When our 2 kg robot falls on its back, the plugs of four leg servos would hit the table first. Design the piece that takes the blow for one of them.

Take the servo's axis as datum, with its tail downward. Four posts stand 8 mm off the case, with M2 threads in their ends at 9.5 either side, 8 and 31 down. To be covered: a 6 mm boss on the axis, and up to two plugs about 15 down, whose flat leads run out sideways and upward between case and cover. Allow five times the robot's weight, 100 N, in the middle of one piece. Nothing may stand out beyond its outer face, since all four must land in one plane. There are four on a robot, so 4,000 a year.

A flat plate is enough, since the posts already give the height and leave the sides open for the leads. I take it as a strip 25 wide on supports 23 apart. Then 100 N in the middle bends it with 100 x 23 / 4 = 575 N mm, and 1.2 mm of sheet has a section modulus of 25 x 1.2² / 6 = 6 mm³. That is 96 MPa, about half of what 5052-H32 bears before it yields.

It is laser-cut, with no bends. Its holes are countersunk for M2, 0.8 deep, so the heads lie flush and the sheet meets the table. The outline keeps 3 mm round the lower hole centres and runs up to a blunt nose 4 above the axis, which covers the boss. All corners are rounded.

The part in build123d (millimetres):

```python
"""Skid."""

from build123d import *

T = 1.5
T_COVER = 1.2
CLEAR_M2 = 2.2
SINK_M2 = 3.8
CASE_X = 9.5
CASE_NEAR = 8
CASE_IDLER = 31
SKID_EDGE = 3
SKID_NOSE = 4


def outline(*corners):
    """A polygon; a third number rounds that corner."""
    with BuildSketch() as shape:
        Polygon(*[c[:2] for c in corners], align=None)
        for x, y, radius in (c for c in corners if len(c) == 3):
            fillet(shape.vertices().sort_by_distance((x, y, 0))[0], radius)
    return shape.sketch


def symmetric(*half):
    return outline(*half, *[(-c[0], *c[1:]) for c in reversed(half)])


def pairs(*points):
    return [(s * x, y) for x, y in points for s in (-1, 1)]


def countersinks(plane, points, t=T, hole=CLEAR_M2, sink=SINK_M2):
    with Locations(*[plane.location * Pos(x, y) for x, y in points]):
        CounterSinkHole(hole / 2, sink / 2, depth=t, counter_sink_angle=90)


SKID_HOLES = pairs((CASE_X, -CASE_NEAR), (CASE_X, -CASE_IDLER))

half = CASE_X + SKID_EDGE
with BuildPart() as part:
    with BuildSketch():
        add(symmetric((half, -CASE_IDLER - SKID_EDGE, SKID_EDGE), (half, SKID_EDGE - CASE_NEAR, SKID_EDGE), (SKID_NOSE, SKID_NOSE, SKID_EDGE)))
    extrude(amount=T_COVER)
    countersinks(Plane.XY.offset(T_COVER), SKID_HOLES, T_COVER)

result = part.part
```
